- Keeps the outer rings of two turntable bearings apart.
- It sits in a 42 mm bore, in the 33 mm between the rings, whose outside is also 42 mm.
- Everything within 30 mm diameter turns and must not be touched.
- A plate screwed on below with four M4 screws clamps both rings and this piece against a shoulder. Its flat face also meets the housing's end, 57 mm from that shoulder. Each ring is 12 mm wide, or up to 0.12 mm less.
- It carries up to 120 N along the axis.
- A second spacer, between the inner rings, is later faced to this one's length.
- Dry, indoors; 150 a year.

This ring only has to be square, the right length and clear of whatever turns. It is turned from 6061-T6 tube and parted at 33.5 mm, 0.5 mm longer than the nominal space between the rings, and then faced to fit.

The outside is 41.8 mm, so it slides into the 42 mm bore without locating anything; the bearings do that. The bore is 36 mm. That leaves 3 mm round the turning parts and a wall of 2.9 mm, which bears on the outer rings alone.

Strength is no question: 120 N on 354 mm² is 0.3 MPa, and even the whole pull of the plate's four screws, some 12 kN, would make only 34 MPa. Small 0.4 mm chamfers on the outer edges help it into the bore and keep burrs off the rings. 
A plain 33 mm ring can miss its clamping: with both rings 0.12 mm narrow the stack is 56.76 mm long in a depth of 57 mm, and the outer rings are 0.24 mm loose. So part it at 33.5 mm, and face one end to its own housing and bearings until the stack stands 0.02 to 0.05 mm proud of the housing's end. That leaves 33.02 to 33.29 mm, and takes off most or all of that end's chamfer, so cut it again. Only then is the inner spacer matched to it; its designer is asked to have that one parted at 33.5 mm too, for at 33 mm it would be too short.

CAD program (FreeCAD, mm):

```python
"""Bearing spacer."""

import FreeCAD as App
import Part
from FreeCAD import Vector

LEAD_IN = 0.4

HOUSING_BORE = 36
TABLE_BEARING, TABLE_BEARING_Z = (20, 42, 12), (68, 113)  # 6004
SPACER_L = TABLE_BEARING_Z[1] - TABLE_BEARING_Z[0] - TABLE_BEARING[2]
FACING = 0.5  # parted this much longer, then faced at one end to its own housing and bearings


def turned(points):
    """Revolves a half section of (radius, z) corners about z."""
    corners = [Vector(r, 0, z) for r, z in points]
    face = Part.Face(Part.makePolygon(corners + corners[:1]))
    return face.revolve(Vector(0, 0, 0), Vector(0, 0, 1), 360)


def section(d, low, high, bore):
    """A half section from low to high, with a lead-in on each outer corner."""
    r = d / 2
    return [
        (bore / 2, low),
        (r - LEAD_IN, low),
        (r, low + LEAD_IN),
        (r, high - LEAD_IN),
        (r - LEAD_IN, high),
        (bore / 2, high),
    ]


result = turned(section(TABLE_BEARING[1] - 0.2, 0, SPACER_L + FACING, HOUSING_BORE))
Part.show(result)
```
